This is the upper half of a barrel from which a spring striker throws dry pet treats up to 12 mm across. Measure back from the muzzle and from the barrel's axis. The striker, 18 mm across and 32 mm long, rests at 16 mm and goes back up to 19.8 mm; a flag on its left side, 4 mm thick and 7 mm high, travels with it from 44 mm, with a 6 mm gusset in front. Treats drop from a plate 25 mm above the axis, through an opening 18 mm square from 18 to 36 mm. A 3 mm guide rod lies 27 mm to the left, from 20.5 to 85.5 mm; its stop pad pushes at 24 mm with 90 N. The lower half meets it on the axis, with 2.6 mm screws 15.5 mm to each side at 12 and 73 mm. 10,000 a year, food contact, no lubricant in the bore.

Dry sliding and food point to polypropylene, which is also tough enough for the jolt. Splitting the barrel on its axis lets a two-plate mould form the bore without a long core. The bore is 18.6 mm, 0.6 mm over the striker, with a 1.7 mm wall and a closed end at 68.8 mm, 1 mm behind the drawn striker.

The chute is one piece with the barrel, so no treat meets a joint between the two; the only joint at the sides is the barrel's own, which runs lengthwise. It tapers slightly downward, from about 18 to 17.5 mm, because its core leaves upward. A slot lets the flag through, with 2.9 mm to spare ahead of its gusset for the moment when the striker overruns. Two ears on the 2 mm flange close over the rod's ends and hold them against the lower half; the front one also backs the stop pad.

CAD program (CadQuery, mm):

```python
"""Barrel top, with the chute that the treats drop through. The muzzle lies at y = -46 and the barrel's axis at x = 0, z = 253; +y points back, +x to the left and +z up."""

import math
import cadquery as cq

SIDES = (1, -1)
PLATE = 2.0  # inner mouldings
DRAFT = 0.7  # degrees, on ribs and bosses
SHUT_OFF = 3  # degrees, on the edges of openings where the halves of a mould shut on each other
CLEAR = 2.9
TILT_Z = 250
WORM_M = 0.8
SECTOR_TEETH = 58
WORM_D = 9.6
WORM_Z = TILT_Z + (WORM_M * SECTOR_TEETH + WORM_D) / 2
FRAME_Z = WORM_Z
BARREL_Z, BORE_D, BARREL_WALL, BARREL_FRONT, CHUTE_Y = 253, 18.6, 1.7, -46, (-28, -10)
BARREL_SCREWS = [(s * 15.5, y) for s in SIDES for y in (-34, 27)]
STRIKER_Y = -30
STRIKER_L = 32
STROKE = 19.8
FLAG_T = 4
FLAG_H = 7
GUSSET_L, OVERRUN, OVERTRAVEL = 6, 2.9, 1  # the flag's gusset; room ahead of it while the pad gives, and behind the cocked striker
FLAG_Y, COCKED_Y = STRIKER_Y + STRIKER_L - FLAG_T, STRIKER_Y + STRIKER_L + STROKE
BREECH_Y = COCKED_Y + OVERTRAVEL
GUIDE_X, GUIDE_D, GUIDE_L, GUIDE_SEAT, SLEEVE = 27, 3, 65, 3.5, (12, 10)  # the striker's rod, and its sleeve before and behind the flag
PAD = (8, 2.9, 8)  # outside, bore, length
GUIDE_FRONT = FLAG_Y - SLEEVE[0] - PAD[2]
GUIDE_REAR = GUIDE_FRONT + GUIDE_L - 2 * GUIDE_SEAT


def tan(degrees):
    return math.tan(math.radians(degrees))


def rod(x, y0, y1, d):
    """A cylinder along y, at the height of the barrel's axis."""
    return cq.Workplane("XZ", origin=(x, y0, BARREL_Z)).circle(d / 2).extrude(y0 - y1)


def oblong(x0, x1, y0, y1, z, r=0):
    sketch = cq.Sketch().rect(x1 - x0, y1 - y0)
    if r:
        sketch = sketch.vertices().fillet(r).reset()
    return sketch.moved(cq.Location(cq.Vector((x0 + x1) / 2, (y0 + y1) / 2, z)))


def block(x0, x1, y0, y1, root, tip, r=0, draft=DRAFT):
    """A drafted rib or pocket with these sizes at its tip."""
    g = abs(tip - root) * tan(draft)
    return (
        cq.Workplane("XY")
        .placeSketch(
            oblong(x0 - g, x1 + g, y0 - g, y1 + g, root, r and r + g),
            oblong(x0, x1, y0, y1, tip, r),
        )
        .loft(ruled=True)
    )


def barrel_half():
    """Half of the tube, with its closed breech, its screw lugs and the two ears that clamp the guide rod."""
    r, ear = BORE_D / 2 + BARREL_WALL, GUIDE_X + 5.2
    (inner, front), (_, rear) = BARREL_SCREWS[:2]
    nose, end = GUIDE_FRONT - GUIDE_SEAT - PLATE, GUIDE_REAR + GUIDE_SEAT + 1.8
    half = rod(0, -60, 40, 2 * r).intersect(
        block(-20, 20, BARREL_FRONT, BREECH_Y + PLATE, BARREL_Z, BARREL_Z + 12)
    )
    for y0, y1 in ((nose, GUIDE_FRONT + 0.05), (GUIDE_REAR - 0.05, end)):
        half = half.union(
            rod(GUIDE_X, y0, y1, 9.4).intersect(
                block(0, 40, y0 + 0.11, y1 - 0.11, BARREL_Z, BARREL_Z + 4.9)
            )
        )
    flange = (
        cq.Workplane("XY", origin=(0, 0, BARREL_Z))
        .pushPoints([(0, front), (0, rear)])
        .slot2D(2 * inner + 7, 7)
        .extrude(PLATE)
        .polyline([
            (9, front - 3.5),
            (inner + 3.5, front - 3.5),
            (ear, nose),
            (ear, GUIDE_FRONT),
            (9, GUIDE_FRONT),
        ])
        .close()
        .extrude(PLATE)
        .polyline([
            (12, rear - 3.5),
            (GUIDE_X - 5.4, rear - 3.5),
            (GUIDE_X - 5.4, GUIDE_REAR),
            (ear, GUIDE_REAR),
            (ear, end),
            (GUIDE_X - 6, end),
            (12, rear + 3.5),
        ])
        .close()
        .extrude(PLATE)
        .pushPoints(BARREL_SCREWS)
        .circle(CLEAR / 2)
        .cutBlind(PLATE)
    )
    return half.union(flange).cut(
        rod(GUIDE_X, GUIDE_FRONT - GUIDE_SEAT - 0.2, GUIDE_REAR + GUIDE_SEAT + 0.2, GUIDE_D)
    )


def barrel_bore():
    return rod(0, -60, 40, BORE_D).intersect(
        block(-20, 20, -50, BREECH_Y, BARREL_Z - 1, BARREL_Z + 10)
    )


def flag_slot():
    front, low, top = FLAG_Y - GUSSET_L - OVERRUN, BARREL_Z - 1, BARREL_Z + FLAG_H + 0.3
    return (
        cq.Workplane("YZ")
        .polyline([
            (front - (top - low) * tan(SHUT_OFF), low),
            (BREECH_Y, low),
            (BREECH_Y, top),
            (front, top),
        ])
        .close()
        .extrude(12)
    )


(y0, y1), half = CHUTE_Y, BORE_D / 2 - 0.4
result = (
    barrel_half()
    .union(block(-half - 1.7, half + 1.7, y0 - 1.7, y1 + 1.7, BARREL_Z, FRAME_Z - 0.1, 3.5, 1))
    .cut(barrel_bore())
    .cut(flag_slot())
    .cut(block(-half + 0.15, half - 0.15, y0 + 0.15, y1 - 0.15, FRAME_Z, BARREL_Z + 1, 2))
)
```
